The back of a bench chiller, made 400 times a year, needs a removable panel that lets warm air out, stops a 12 mm test finger and holds the mains inlet against the push and pull of its plug. With x from the centre line and z up from the bench, seen from the front, it lies on wall flanges that are flat out to x ±103, with M4 threads at x ±93, z 60, 290 and 520, and on a shelf rim in the same plane, with screw holes at x ±74, z 393. The deck's lip overhangs it down to z 544 and stays in place when the panel comes off; the IEC C14 inlet, centred at x -50, z 330, needs a cut-out of 27.5 × 20 mm and M3 screws 40 mm apart, and an M4 earth lead must reach the panel.

All the seats lie in one plane, so this panel can stay flat: 1 mm DC01 steel, turret punched and powder coated, with no folds. Eight screws hold it, six into the walls and two into the shelf. The shelf's pair, at z 393, also steadies the sheet 63 mm above the inlet, where the plug pushes.

It is 206 mm wide, which covers the flat of the wall flanges and stops where their bends begin. Its top is at z 543.5, 0.5 mm under the deck's lip, so it comes straight off to the rear.

Warm air leaves through 228 openings in 19 rows of 12. Each is 9.5 mm square, too small for a 12 mm finger, and together they open 228 × 90.25 mm² = 206 cm². Webs of 3.3 mm remain between them. The vents end at z 284, well below the inlet. A 4 mm hole at x 0, z 330 takes the earth stud.

CAD program (build123d, mm):

```python
"""Rear panel."""

from build123d import *

X, Y, Z = Vector(1, 0, 0), Vector(0, 1, 0), Vector(0, 0, 1)
UP = (Align.CENTER, Align.CENTER, Align.MIN)
SIDES = (-1, 1)
HALF_W, DEPTH, HEIGHT = 105, 480, 559
T, CHASSIS_T = 1, 1.5  # panels and chassis, each bent to an inside radius of its thickness
FOOT_H = 15
SEAM = 0.5
SEAM_X = 78
PANEL_X = SEAM_X - SEAM
RETURN = 19
SIDE_TOP = 295
TAB_IN = 11
SOLE_SCREW = 18
VENT = 9.5
VENT_PITCH = 12.8
FRONT_VENT_Z = 164.5
REAR_VENTS = ["#" * 12] * 19
TAP_CLEAR = 4.8
STUD_D = 4
PANEL_PIN_Y = 11
FRONT_BOND_Z = 525
REAR_SCREW_X, REAR_SCREW_ZS = 93, (60, 290, 520)
INLET_X = -50
INLET_Z = 330
INLET_CUT = (27.5, 20)
INLET_FIX = 40
DECK_LIP = 15
DECK_PLAY = 0.6
DECK_SCREW_YS, DECK_SCREW_Z = (60, DEPTH - 60), 549.5  # these screws draw the walls' free tops out against the lip
BASE_Z = FOOT_H + T
CHASSIS_X = 98
FLOOR_Z = BASE_Z + CHASSIS_T
SHELF_Z = 407
BULKHEAD_Y = 70
UNDER_SHELF = SHELF_Z - CHASSIS_T
POST_Y = 432
POST_SCREW_YS, LOW_SCREW_Z, HIGH_SCREW_Z = (POST_Y - 8, POST_Y + 8), BASE_Z + 14, SHELF_Z - 14
WALL_SCREW_YS, SHELF_SCREW_X, SILL_SCREW_X, SILL_SCREW_Z = (90, POST_Y), 74, 25, 298
CASING_FIX_X = 50
CASING_SCREW_Y = 86
DRIER_X = 72
DRIER_Y = 130
DRIER_L = 80
CLIP_T, CLIP_REACH = 1.2, 17


def at(point, axis=Z, x_dir=None):
    """The place of a piece whose own z axis points along axis."""
    return Plane(origin=point, x_dir=x_dir, z_dir=axis).location


def pierce(places, d, reach=3):
    """Round holes through the sheet at each place."""
    with Locations(*places):
        Cylinder(d / 2, 2 * reach, mode=Mode.SUBTRACT)


def vents(rows, z):
    """Middles of the square vents, as (across, up)."""
    return [((c - (len(row) - 1) / 2) * VENT_PITCH, z - (r - (len(rows) - 1) / 2) * VENT_PITCH)
            for r, row in enumerate(rows) for c, mark in enumerate(row) if mark == "#"]


TAPPERS = {
    "casing": [at((s * CASING_FIX_X, CASING_SCREW_Y, BASE_Z), -Z) for s in SIDES],
    "post foot": [at((s * CHASSIS_X, y, LOW_SCREW_Z), s * X) for s in SIDES for y in POST_SCREW_YS],
    "post head": [at((s * CHASSIS_X, y, HIGH_SCREW_Z), s * X) for s in SIDES for y in POST_SCREW_YS],
    "shelf": [at((s * SHELF_SCREW_X, BULKHEAD_Y, HIGH_SCREW_Z), -Y) for s in SIDES],
    "walls": [at((s * (HALF_W - SOLE_SCREW), y, FOOT_H), -Z) for s in SIDES for y in WALL_SCREW_YS],
    "sill": [at((s * SILL_SCREW_X, RETURN - T, SILL_SCREW_Z), -Y) for s in SIDES],
    "rear": [at((s * SHELF_SCREW_X, DEPTH, HIGH_SCREW_Z), Y) for s in SIDES],
}
DRIER_CLIP = Pos(DRIER_X, DRIER_Y + DRIER_L / 2, FLOOR_Z)
PANEL_SCREWS = {
    "drier": [DRIER_CLIP * Pos(-CLIP_REACH, 0, 2 * CLIP_T)],
    "deck": [at((s * (HALF_W + DECK_PLAY + T), y, DECK_SCREW_Z), s * X) for s in SIDES for y in DECK_SCREW_YS],
    "rear": [at((s * REAR_SCREW_X, DEPTH, z), Y) for s in SIDES for z in REAR_SCREW_ZS],
}
INLET = at((INLET_X, DEPTH, INLET_Z), Y, -X)
INLET_SCREWS = [INLET * Pos(s * INLET_FIX / 2, 0, 3) for s in SIDES]
EARTHS = {  # the first stud takes the supply's earth alone; the others take the bonding leads
    "Shelf-1": [*[at((*p, SHELF_Z), -Z) for p in ((-15, 435), (-65, 205), (45, 425), (76, 170))], at((-15, 460, UNDER_SHELF))],
    "Bulkhead-1": [at((20, BULKHEAD_Y + CHASSIS_T, FRONT_BOND_Z), -Y)],
    "Left wall-1": [at((TAB_IN - HALF_W, 215, SIDE_TOP))], "Right wall-1": [at((HALF_W - TAB_IN, 400, SIDE_TOP))],
    "Front panel-1": [at((PANEL_X, PANEL_PIN_Y, FRONT_BOND_Z), -X)], "Rear panel-1": [at((0, DEPTH, INLET_Z), -Y)],
}

with BuildPart() as panel:
    with Locations((0, DEPTH - T / 2, FOOT_H)):
        Box(2 * HALF_W - 4 * T, T, HEIGHT - DECK_LIP - SEAM - FOOT_H, align=UP)
    with Locations(*[(u, DEPTH, z) for u, z in vents(REAR_VENTS, FRONT_VENT_Z)]):
        Box(VENT, 4 * T, VENT, mode=Mode.SUBTRACT)
    with Locations(INLET):
        Box(*INLET_CUT, 4 * T, mode=Mode.SUBTRACT)
    pierce(PANEL_SCREWS["rear"] + TAPPERS["rear"], TAP_CLEAR)
    pierce(INLET_SCREWS, 3.4, 5)
    pierce(EARTHS["Rear panel-1"], STUD_D)

result = panel.part
```
